- Lets a person free a locked air clamp without air: a hammer tap on the nose must push the linkage's rod end back by about 5 mm.
- Datum: the nose's inner wall, where the locked rod end rests. The outer face is 18.6 mm from it.
- An 8 mm bore runs through the nose. A pocket 12 mm high and 16 mm wide interrupts it from 3 to 10 mm.
- The nose is split along the bore, so the part can be laid in before the head closes.
- It must not fall out or go in beyond flush, and must stay where it is put until the rod end pushes it back.
- It keeps grease in and weld dust out; there is no air pressure. O-rings have a 1.5 mm cord.
- Load: up to about 1.3 kN, as a blow.
- 1,500 a year.

A blow of about 1.3 kN on a slim pin calls for tough steel, so it is turned from 42CrMo4 and blackened.

The stem is 7.85 mm, an easy slide in the 8 mm bore. An 11 mm collar, 2 mm thick, lies in the 7 mm pocket. That leaves exactly 5 mm of travel and keeps the pin captive both ways. At 23.5 mm long, the pin stands 5 mm out of the nose when locked and is flush when tapped in.

The O-ring's groove is 2.1 mm wide with a 5.6 mm root, so the cord is squeezed from 1.5 to 1.2 mm. Its friction holds the pin in place. The groove starts 5.5 mm beyond the collar: pushed in, it stays 0.5 mm clear of the pocket, and pushed out it is still 1 mm inside the nose. The groove's root is the weakest section, at 1,300 / 24.6 = 53 MPa.

The model, in CadQuery:

```python
"""Release pin. Tapped in flush with the nose, it drives the links back to 8 degrees short of centre, and the arm is free.
The rod end pushes it out again at the next stroke.
The origin is the middle of the pin's inner tip, and z points out of the nose. With the pin pushed out, the tip lies
0.1 mm outward of the nose's inner wall."""

from math import asin, cos, degrees, radians, sin
import cadquery as cq

LEAD = 0.5  # lead-in chamfer
GLAND_DEPTH, GLAND_W = 1.2, 2.1  # the O-ring's groove: 20% squeeze
SHAFT_X, SHAFT_Y = 128.5, 37
NOSE_L = 191
RELEASE_D, RELEASE_COLLAR_D, RELEASE_COLLAR_T, RELEASE_TRAVEL, RELEASE_WALL, RELEASE_PLAY = 8, 11, 2, 5, 3, 0.15
CRANK, LINK, PAST_CENTRE = 30, 32, 0.9
ROLLER_Y = 2  # the linkage's rollers run this far beside the rod's line
ROD_END_NOSE = 13.5
CRANK_CLOSED = -degrees(asin((SHAFT_Y - ROLLER_Y - LINK) / CRANK))  # the links stand square to the rod's line


def crank_pin(angle):
    return SHAFT_X + CRANK * cos(radians(angle)), SHAFT_Y + CRANK * sin(radians(angle))


LOCKED_X = round(crank_pin(CRANK_CLOSED)[0] + LINK * sin(radians(PAST_CENTRE)), 1)
WALL_X = LOCKED_X + ROD_END_NOSE  # the rod end stops here
RELEASE_POCKET_X = (WALL_X + RELEASE_WALL, WALL_X + RELEASE_WALL + RELEASE_COLLAR_T + RELEASE_TRAVEL)


def section(points):
    """Half a section through the z axis, from (diameter, z)."""
    return cq.Workplane("XZ").polyline([(d / 2, z) for d, z in points]).close()


def groove(rim, root, z, width):
    """Section of a square groove."""
    return [(rim, z), (root, z), (root, z + width), (rim, z + width)]


RELEASE_X = WALL_X + 0.1  # its tip, as the locking rod end leaves it
RELEASE_L = NOSE_L + RELEASE_TRAVEL - RELEASE_X
RELEASE_STEM = RELEASE_D - RELEASE_PLAY
RELEASE_COLLAR_AT = RELEASE_POCKET_X[1] - RELEASE_COLLAR_T - RELEASE_X
RELEASE_RING_AT = RELEASE_COLLAR_AT + RELEASE_COLLAR_T + RELEASE_TRAVEL + 0.5

stem, foot, top = RELEASE_STEM, RELEASE_COLLAR_AT, RELEASE_COLLAR_AT + RELEASE_COLLAR_T
pin = section([(0, 0), (stem - 2 * LEAD, 0), (stem, LEAD), (stem, foot), (RELEASE_COLLAR_D, foot), (RELEASE_COLLAR_D, top),
               (stem, top), (stem, RELEASE_L - LEAD), (stem - 2 * LEAD, RELEASE_L), (0, RELEASE_L)]
              ).revolve(360, (0, 0, 0), (0, 1, 0))
pin = pin.cut(section(groove(RELEASE_D, RELEASE_D - 2 * GLAND_DEPTH, RELEASE_RING_AT, GLAND_W)
                      ).revolve(360, (0, 0, 0), (0, 1, 0)))

result = pin
```
